A teal status light glows in the right flank of a delivery robot, as seen from the front, through a slim opening in a grey insert; 2,000 are needed a year. In side view, with y to the rear and z up from the ground, the opening is a smooth loop through (−98, 447), (−99, 380), (−101, 328), (−111, 314), (−120, 329), (−111, 380) and (−100.5, 440), widened by 0.15 mm for adhesive. The body's skin there runs from x = 243 at y = −98 to x = 237 at y = −120; the insert's face lies 2 mm beneath it and its back 5 mm beneath it, where a flexible LED strip is stuck on, and the light must look even and survive knocks from luggage.

What shows is a single glowing shape, so the guide fills the whole opening and is glued in all round. Polycarbonate takes the knocks, and its teal tint keeps the shape visible when the lamp is off. It is moulded, because both faces follow the body's curve.

- The outline is that of the loop itself, which leaves the 0.15 mm for adhesive.
- The outer face lies 0.5 mm under the body's skin. It stands about 1.5 mm proud of the grey insert, so its edge catches light too, yet luggage that slides along the body touches the skin first nearly everywhere. Only at the light's foot, where the gap in the skin is about 35 mm wide and the skin's curve bows about 0.7 mm across it, does the guide stand about 0.2 mm beyond a straight edge. A flat case can rub it there, which may mark the polycarbonate but won't break it.
- At 3 mm thick, its back ends about 1.5 mm short of the LED strip. That gap alone doesn't make the light even: with the usual 120° beam, each light point is only 2 × 1.5 × tan 60° ≈ 5 mm wide where it enters, while common strips have one every 8 to 17 mm, and a plain tint doesn't scatter them. So the polycarbonate must be a light-diffusing grade, and the strip's points must lie no more than 5 mm apart, across the light as well as along it: its foot is 19 mm wide, and a single row would leave the sides dim there.
- The thickness is constant, so the tint is equally deep everywhere.

The part in CadQuery (millimetres):

```python
"""Light guide right."""

import math
import cadquery as cq

WALL = 3
CAP_SEAM, TOP, TOP_SLOPE = 885, 977, 0.2  # heights above the ground at y = 0; both planes rise to the rear
BODY = ((226, 242, 245, 247, 2.5, 6), (243, 249, 252, 254, 2.5, 7), (272, 254, 257, 259, 2.5, 9), (373, 253, 256, 256, 2.5, 7),
        (480, 251, 252, 250, 2.5, 4), (570, 248, 248, 243, 2.55, 0), (696, 237, 240, 230, 2.6, 0), (777, 227, 234, 219, 2.65, 0),
        (CAP_SEAM, 211, 224, 202, 2.8, 0), (911, 206, 221, 193, 2.87, 0), (936, 195, 217, 174, 3.1, 0), (956, 180, 211, 146, 3.45, 0),
        (970, 165, 200, 110, 3.95, 0), (TOP, 153, 187, 80, 4.5, 0))
BODY_RINGS = (*range(226, 290, 8), *range(292, 885, 26), *range(890, 955, 8), 960, 964, 968, 971, 973, 975, 976, TOP)
FLARE_FROM, FLARE_RUN = -100, 70
RING_POINTS = 64


def row_at(rows, level):
    """The sizes at any level, on curves that pass through the rows and never overshoot them."""
    k = min(max(sum(r[0] <= level for r in rows) - 1, 0), len(rows) - 2)
    step = rows[k + 1][0] - rows[k][0]
    t = (level - rows[k][0]) / step

    def slope(j, i):
        p, q = ((rows[m + 1][i] - rows[m][i]) / (rows[m + 1][0] - rows[m][0]) for m in (max(j - 1, 0), min(j, len(rows) - 2)))
        return step * 2 * p * q / (p + q) if p * q > 0 else 0

    return [(1 - t) ** 2 * ((1 + 2 * t) * rows[k][i] + t * slope(k, i)) + t * t * ((3 - 2 * t) * rows[k + 1][i] + (t - 1) * slope(k + 1, i)) for i in range(1, 6)]


def ease(t):
    t = min(max(t, 0), 1)
    return t * t * (3 - 2 * t)


def tilt_at(level):
    return TOP_SLOPE * ease((level - 300) / (CAP_SEAM - 300))


def on_oval(rows, level, angle):
    half, front, rear, n, flare = row_at(rows, level)
    s, c = math.sin(angle), math.cos(angle)
    r = (abs(s) ** n + abs(c) ** n) ** (-1 / n)
    y = -c * r * (front if c > 0 else rear)
    return s * r * (half + flare * ease((y - FLARE_FROM) / FLARE_RUN)), y, level + tilt_at(level) * y


def outward(rows, level, angle):
    u, v = ([b - a for a, b in zip(on_oval(rows, level - dl, angle - da), on_oval(rows, level + dl, angle + da))] for dl, da in ((0, 0.02), (0.2, 0)))
    n = [u[i - 2] * v[i - 1] - u[i - 1] * v[i - 2] for i in range(3)]
    return [c / math.hypot(*n) for c in n]


def skin_point(rows, level, angle, inset=0):
    """A point of the skin, or so far inside it; the angle runs from the front toward +x."""
    return tuple(p - inset * n for p, n in zip(on_oval(rows, level, angle), outward(rows, level, angle)))


def skin(rows, inset=0):
    """The body as one solid, so far inside its outer face."""
    levels = BODY_RINGS
    net = [[skin_point(rows, level, math.pi * (1 + 2 * k / RING_POINTS), inset) for k in range(RING_POINTS + 1)] for level in levels]
    for k in (0, -1):  # both ends are flat
        level = levels[k] - inset * (levels[k] == TOP)
        net[k] = [(x, y, level + tilt_at(levels[k]) * y) for x, y, _ in net[k]]
    side = cq.Face.makeSplineApprox([[cq.Vector(*p) for p in ring] for ring in net], tol=0.06, minDeg=3, maxDeg=3)
    ends = [cq.Face.makeFromWires(cq.Wire.assembleEdges([e])) for e in side.Edges() if e.IsClosed()]
    return cq.Solid.makeSolid(cq.Shell.makeShell([side, *ends]))


def evenly(points, count):
    """Evenly spaced points on the closed curve through the given ones."""
    curve = cq.Edge.makeSpline([cq.Vector(*p) for p in points], periodic=True)
    return [(p.x, p.y) for p in curve.positions([k / count for k in range(count)])]


LIGHT = evenly(((-98, 447), (-96.5, 440), (-99, 380), (-101, 328), (-104, 317), (-111, 314), (-118, 318), (-120, 329), (-111, 380), (-100.5, 440)), 60)

guide = (
    cq.Workplane("YZ", origin=(140, 0, 0))
    .spline(LIGHT, periodic=True, parameters=list(range(len(LIGHT) + 1)), makeWire=True)
    .extrude(170)
    .intersect(cq.Workplane(obj=skin(BODY)).translate((-0.5, 0, 0)))
    .cut(cq.Workplane(obj=skin(BODY, WALL)).translate((-0.5, 0, 0)))
)

result = guide
```
